Design the seat for the front guide rail of a robot's traverse beam. The rail is 1,690 mm long and 20 mm wide, with M5 screws every 60 mm, symmetrical about its middle; they reach 7 mm below its underside. It must lie 9.6 mm above the top of a steel tube with 8 mm walls, level with a second rail 110 mm away. From the rail's middle line the tube's top stays flat for 13 mm outward, and belt fittings begin 15 mm inward. Two guide blocks press on the rail with about 1.5 kN each as they run along it. The yearly need is 300.

A hollow section is neither flat nor straight enough for a profile rail, and its 8 mm wall cannot be ground far. A separate strip gives metal to machine. It is S235 flat bar, 25 x 10 mm, sawn to the rail's 1,690 mm and stitch-welded on.

The width leaves 2.5 mm beside the rail on each side. The outer edge stops 0.5 mm short of the tube's rounded corner, so the whole strip bears on flat metal, and the inner edge stays 2.5 mm clear of the belt fittings.

Welding bows the strip and the tube with it, so the order matters: weld, tap, press the beam straight, then grind the seat from 10 to 9.6 mm together with its neighbour. Grinding takes off only 0.4 mm, while a hollow section may come 0.15% out of straight, 2.5 mm over this length, before any weld is laid. So the beam is pressed until the tops of both strips lie flat within 0.3 mm; otherwise the low stretches stay unground. The 28 M5 threads go right through, and the screws use 7 mm of them, 1.4 diameters.

CAD program (CadQuery, mm):

```python
"""Rail pad."""

import cadquery as cq

RAIL_PITCH = 60
TRAVERSE_RAIL_L = 1690
PAD_W = 25
PAD_T = 9.6


def rail_holes(length):
    count = int((length - 14) // RAIL_PITCH) + 1
    return [(k - (count - 1) / 2) * RAIL_PITCH for k in range(count)]


result = (
    cq.Workplane("XY")
    .rect(TRAVERSE_RAIL_L, PAD_W)
    .extrude(PAD_T)
    .faces(">Z")
    .workplane(origin=(0, 0, PAD_T))
    .pushPoints([(x, 0) for x in rail_holes(TRAVERSE_RAIL_L)])
    .hole(5)
)
```
